A control column's post has to be tied to its foot plate by a pair of these, one on each side of the post.

Measure outward from the foot's face and up from its lower edge. The foot is 70 mm high. The post is a 35 mm square steel tube. Its axis is 35 mm out at a height of 5 mm, and leans 3 degrees toward the foot, so the two don't touch. Screw heads 13 mm across sit on the foot, 35 mm either side of the centre line; keep clear of them and of the tool.

The operator can pull or push the handle with 500 N, 633 mm up. The column is powder coated after welding and lives outdoors. Needed: 200 a year.

The load lies in the plane of the post's sides, so a flat plate on edge is the stiffest simple link. I laser-cut it from 4 mm S235 and weld it to foot and post.

It meets the foot from 6 to 64 mm up, a 58 mm joint with a land left at each end for the bead. The moment at the joint's middle is 500 × 598 = 299 N m. Two plates give 2 × 4 × 58² / 6 = 4,485 mm³, so 67 MPa.

Along the post it runs on to 102 mm, which lengthens the weld there. Its outer edge follows the post's 3 degree lean and stops 10 mm short of the post's far face, so that this bead also has a land.

On the post's side it reaches 21.5 mm from the centre line, 7 mm short of the screw heads.

The model, in build123d:

```python
"""Column cheek. x = 678 is the foot's face, z = 335 the foot's lower edge, and y = 0 the middle of the plate's thickness."""

import math
from build123d import *

HULL_REAR = 672
TUBE = 35
POST_FOOT = (713, 0, 340)
POST_LEAN = 3
FOOT_T = 6
FOOT_Z = 335
FOOT_H = 70
CHEEK_T = 4
CHEEK_TOP, CHEEK_LAND, CHEEK_INSET = 437, 10, 6  # the post is welded between the cheeks, which leave a land for the bead on its sides and on the foot


def tan(degrees):
    return math.tan(math.radians(degrees))


root, low = HULL_REAR + FOOT_T, FOOT_Z + CHEEK_INSET
rear = [(POST_FOOT[0] + TUBE / 2 - CHEEK_LAND - (z - POST_FOOT[2]) * tan(POST_LEAN), z) for z in (low, CHEEK_TOP)]
with BuildPart() as cheek:
    with BuildSketch(Plane.XZ) as outline:
        Polygon((root, low), *rear, (root + 12, CHEEK_TOP), (root, FOOT_Z + FOOT_H - CHEEK_INSET), align=None)
        fillet([v for v in outline.vertices() if v.X > root + 1], 8)
    extrude(amount=CHEEK_T / 2, both=True)

result = cheek.part
```
